Current has to get from the core of a cartridge fuse to its end cap, 40 A without a break. The datum is the flat end of the core's copper terminal, 25 mm across with a 16 mm hole; a 14 mm tube must pass through that hole. The core goes in through a ceramic tube of 37 mm bore, which ends 6.5 mm beyond the datum, and it should be held central there to within about 1 mm.

Beyond the tube, the cap's barrel widens to 43 mm inside. The part must be welded to it there, reached only through the open end. A lid's rim comes down to 29.8 mm from the datum and needs support from below. Build rate: 60,000 pieces a year.

It must be slim on the way in and wide afterwards, so it is made of soft copper and finished in place. A blank 0.8 mm thick is pierced, bent on the multi-slide and silver-plated, with four straight tabs on a ring. The ring has the terminal's 16 mm hole and is about 22 mm across between the tabs.

The tabs rise at 35 mm across, leaving 1 mm all round in the 37 mm bore, and so centre the core. They stay at that width for 14 mm. Once the cap is on, a mandrel spreads them by 4 mm over the next 8 mm. The last 7 mm lies flat against the barrel for welding.

Each tab is 6 mm wide: 4 × 6 × 0.8 = 19 mm², or 2.1 A/mm². They end at 29.7 mm, just 0.1 mm below the lid's rim. Their corners are rounded to 1 mm, and the bends at the ring have a 1 mm inside radius.

The model, in OpenSCAD:

```openscad
// Connector. A ring on the terminal's end. Its tabs pass through the tube, are spread to the cap's barrel, and seat the lid.

$fn = 192;
eps = 0.01;

CONTACT_D = 45;
CONTACT_L = 33;
BODY_L = 442;
CAP_T = 1;
NOSE_R = 5;
NOSE_ANGLE = 70;
LID_L = 10;
LID_PLAY = 0.1;
CORE_L = 426;
SHELL_D = 25;
SHELL_T = 0.5;
SHELL_HOLE = 16;
TABS = 4;
TAB_W = 6;
TAB_T = 0.8;
TAB_BEND_R = 1;
TAB_CORNER_R = 1;
// the tabs' roots ride in the tube and centre the core
SKID_R = 17.5;
SKID_L = 14;
RAMP_L = 8;
NOSE_L = NOSE_R * sin(NOSE_ANGLE);
LID_AT = BODY_L / 2 + CONTACT_L - NOSE_L + NOSE_R - CAP_T;
SHELL_AT = CORE_L / 2 + SHELL_T;
TAB_L = LID_AT - LID_L - LID_PLAY - SHELL_AT;

barrel_r = CONTACT_D / 2 - CAP_T;
bend_r = TAB_BEND_R + TAB_T;

// The outer face's outline, filled past the axis and past the tabs' ends.
module outline() {
    past = 5;
    offset(r = bend_r) offset(delta = -bend_r)
        offset(r = -TAB_BEND_R) offset(delta = TAB_BEND_R)
            polygon([
                [-past, 0],
                [SKID_R, 0],
                [SKID_R, SKID_L],
                [barrel_r, SKID_L + RAMP_L],
                [barrel_r, TAB_L + past],
                [-past, TAB_L + past]
            ]);
}

// A round shell of even thickness inside the outer face.
module cup() {
    rotate_extrude()
        intersection() {
            difference() {
                outline();
                offset(delta = -TAB_T) outline();
            }
            translate([SHELL_HOLE / 2, -1])
                square([barrel_r, TAB_L + 1 + eps]);
        }
}

module ring_blank() {
    translate([0, 0, -1])
        linear_extrude(TAB_T + 2)
            hull() {
                square([SHELL_D, TAB_W], center = true);
                square([TAB_W, SHELL_D], center = true);
            }
}

module tab_blank() {
    translate([barrel_r - SHELL_D / 2, 0, 0])
        rotate([90, 0, 90])
            linear_extrude(SHELL_D)
                hull() {
                    translate([-TAB_W / 2, -1])
                        square([TAB_W, 1]);
                    for (side = [-1, 1])
                        translate([side * (TAB_W / 2 - TAB_CORNER_R), TAB_L - TAB_CORNER_R])
                            circle(TAB_CORNER_R);
                }
}

intersection() {
    cup();
    union() {
        ring_blank();
        for (i = [0 : TABS - 1])
            rotate([0, 0, i * 360 / TABS])
                tab_blank();
    }
}
```
